This cover closes the base of a small servo (20,000 a year, dry and dusty use) and supports one end of its circuit board. From the middle of the base, with z up and the lead at −x, it meets a 40.16 × 20.16 mm case at z 4.4, whose rebate is 38.16 × 18.16 mm and 1.1 deep; four 2 mm screws, heads 3.8 wide and 1.66 high, enter at x ±17.8, y ±7.8 and must not stand below the base. The 35.8 × 15.6 mm board, its corners cut away to 2.2 mm from the screws' axes at the lead end and 3.4 mm at the other, lies at z 2.5 to 3.5, with notches 1.6 mm wide and 1.1 mm deep in its long edges at x −11.5 that must stop the cover closing the wrong way round; motor tags reach down to z 1.9, the motor's 17 mm end stands at z 3.9 round x 10.2, and a grommet leaves at −x, its neck 6 mm wide from z 3.5 and its 7.6 mm flange 1.3 to 3.3 mm inside.

The board needs ledges, the screws need sunk seats and the grommet needs a notch, all in 4.4 mm of height. One injection moulding in PA6-GF30 gives them together, pulled straight off at the seam.

A lip 0.9 mm high enters the case's rebate with 0.15 mm a side and keeps dust out, but only about half the way round: it is left out at the corners, beside the motor and at the grommet. There only the flat seam, 1 mm wide, and the grommet hold dust back. Walls are 2 mm and the floor 1 mm, which leaves 0.9 mm under the motor's tags. At the lead end, ledges round the corner bosses carry the board at z 2.5.

The screw heads seat at z 1.7, so they end 0.04 mm inside the base, with 2.7 mm of nylon above them to clamp. The motor is wider than the cavity, so the inner 0.85 mm of the walls is cut down to z 3.1 beside it; the outer 1.15 mm still reaches the seam.

Two guides, 1.2 × 1.7 mm, pass through the board's notches up to z 6.6. Turned end for end, they hit the board and hold the cover about 4 mm open.

The part in FreeCAD (millimetres):

```python
"""Bottom cover."""

import math
import FreeCAD as App
import Part
from FreeCAD import Vector

CASE_L = 40.16
CASE_W = 20.16
CASE_R = 1.2
MIDDLE_Z = 4.4
DRAFT = 0.6
SCREW_X, SCREW_Y = 17.8, 7.8
SCREW_CLEAR = 2.2
SCREW_BOSS_R = 2.0
CASE_SCREW_Z = 1.7
SPIGOT_PLAY, LIP_H = 0.15, 0.9  # a side, nylon in aluminium
LEAD_IN = 0.3
ROOT_R = 0.4
OUTPUT_X = -10.0
CENTRE_X = OUTPUT_X + 11.2
MOTOR_X = CENTRE_X + 9.0
FOOT_CHAMFER, HEAD_NOTCH_R = 0.7, 2.1
BOTTOM_FLOOR, BOTTOM_WALL, LEDGE_R, RECESS_Z, LIP_GAP = 1.0, 2.0, 3.2, 3.1, 8.0
GUIDE_X, GUIDE_Y, GUIDE_T, GUIDE_L, GUIDE_TOP = -11.5, 7.75, 1.2, 1.7, 6.6
MIDDLE_WALL = 1.3
REBATE_RIM = 1.0
NOTCH_W, NOTCH_H = 6.0, 2.6  # about a third in the bottom cover
BOARD_Z = 2.5
LEAD_Z = 4.8
GROMMET_FLANGE = 2.0
SCREW_SPOTS = [(i * SCREW_X, j * SCREW_Y) for i in (-1, 1) for j in (-1, 1)]


def edges_at(shape, z):
    return [e for e in shape.Edges if all(abs(v.Z - z) < 0.001 for v in e.Vertexes)]


def rounded(length, width, radius, centre):
    """A horizontal rectangle with round corners, as a wire."""
    x, y = length / 2 - radius, width / 2 - radius
    arcs = []
    for i, (sx, sy) in enumerate([(1, 1), (-1, 1), (-1, -1), (1, -1)]):
        arcs.append(Part.makeCircle(radius, centre + Vector(sx * x, sy * y, 0), Vector(0, 0, 1), 90 * i, 90 * i + 90))
    edges = []
    for arc, following in zip(arcs, arcs[1:] + arcs[:1]):
        edges += [arc, Part.makeLine(arc.Vertexes[-1].Point, following.Vertexes[0].Point)]
    return Part.Wire(edges)


def drafted(length, width, radius, centre, height):
    """A block with round corners that narrows by the draft, up or down from centre."""
    d = abs(height) * math.tan(math.radians(DRAFT))
    start = rounded(length, width, radius, centre)
    end = rounded(length - 2 * d, width - 2 * d, radius - d, centre + Vector(0, 0, height))
    return Part.makeLoft([start, end], True, True)


def inset(wall, z, corner_r, bosses=0.0):
    """The case's outline moved in by wall, at height z, less the four screw bosses of that radius."""
    outline = Part.Face(rounded(CASE_L - 2 * wall, CASE_W - 2 * wall, corner_r, Vector(0, 0, z)))
    if bosses:
        outline = outline.cut(corners(bosses, z)).Faces[0]
    return outline


def corners(radius, z=0.0):
    """Corner patches, round about the case screws and open to the outside."""
    patches = []
    for x, y in SCREW_SPOTS:
        centre = Vector(x + math.copysign(5 - radius, x), y + math.copysign(5 - radius, y), z)
        patches.append(Part.Face(rounded(10, 10, radius, centre)))
    return Part.makeCompound(patches)


def box_on(x, z, length, width, height):
    """A box centred on (x, 0), standing on height z."""
    return Part.makeBox(length, width, height, Vector(x - length / 2, -width / 2, z))


lip_inset, notch_z = REBATE_RIM + SPIGOT_PLAY, LEAD_Z - NOTCH_H / 2

cover = drafted(CASE_L, CASE_W, CASE_R, Vector(0, 0, MIDDLE_Z), -MIDDLE_Z)
cover = cover.makeChamfer(FOOT_CHAMFER, edges_at(cover, 0))
lip = inset(lip_inset, MIDDLE_Z, 0.5, SCREW_BOSS_R).extrude(Vector(0, 0, LIP_H))
lip = lip.makeChamfer(LEAD_IN, edges_at(lip, MIDDLE_Z + LIP_H))
cover = cover.fuse(lip).removeSplitter()

# Room for the board, with a lead-in, and ledges in the corners
flared = [inset(BOTTOM_WALL - flare, MIDDLE_Z + LIP_H - LEAD_IN + flare, 0.5).OuterWire for flare in (0, LEAD_IN)]
cover = cover.cut(Part.makeLoft(flared, True, True)).removeSplitter()
room = inset(BOTTOM_WALL, BOARD_Z, 0.5, SCREW_BOSS_R).extrude(Vector(0, 0, MIDDLE_Z))
cover = cover.cut(room).removeSplitter()
room = inset(BOTTOM_WALL, BOTTOM_FLOOR, 0.5, LEDGE_R).extrude(Vector(0, 0, BOARD_Z - BOTTOM_FLOOR))
cover = cover.cut(room).removeSplitter()
cover = cover.makeFillet(ROOT_R, edges_at(cover, BOTTOM_FLOOR))

# Two guides enter notches in the board; turned end for end, the cover stands 4 mm open on them
for y in (-GUIDE_Y, GUIDE_Y):
    guide = drafted(GUIDE_T, GUIDE_L, ROOT_R, Vector(GUIDE_X, y, BOTTOM_FLOOR), GUIDE_TOP - BOTTOM_FLOOR)
    guide = guide.makeChamfer(LEAD_IN, edges_at(guide, GUIDE_TOP))
    cover = cover.fuse(guide).removeSplitter()

# Notches for the screw heads, and screw holes
for patch in corners(HEAD_NOTCH_R).Faces:
    cover = cover.cut(patch.extrude(Vector(0, 0, CASE_SCREW_Z)))
for x, y in SCREW_SPOTS:
    cover = cover.cut(Part.makeCylinder(SCREW_CLEAR / 2, GUIDE_TOP, Vector(x, y, 0)))
cover = cover.removeSplitter()

# Recesses for the motor's end
cover = cover.cut(box_on(MOTOR_X, RECESS_Z, LIP_GAP, CASE_W - 2 * lip_inset, MIDDLE_Z))
cover = cover.cut(box_on(MOTOR_X, RECESS_Z, CASE_L - 2 * (MOTOR_X + lip_inset), LIP_GAP, MIDDLE_Z))

# Notch for the grommet's neck, recess for its flange, and a gap in the lip
cover = cover.cut(box_on(-CASE_L / 2, notch_z, 2 * BOTTOM_WALL, NOTCH_W, NOTCH_H))
cover = cover.cut(box_on(MIDDLE_WALL + GROMMET_FLANGE / 2 - CASE_L / 2, RECESS_Z, GROMMET_FLANGE, LIP_GAP, MIDDLE_Z))
cover = cover.cut(box_on(-CASE_L / 2, MIDDLE_Z, 2 * BOTTOM_WALL, LIP_GAP, LIP_H))

result = cover.removeSplitter()
Part.show(result)
```
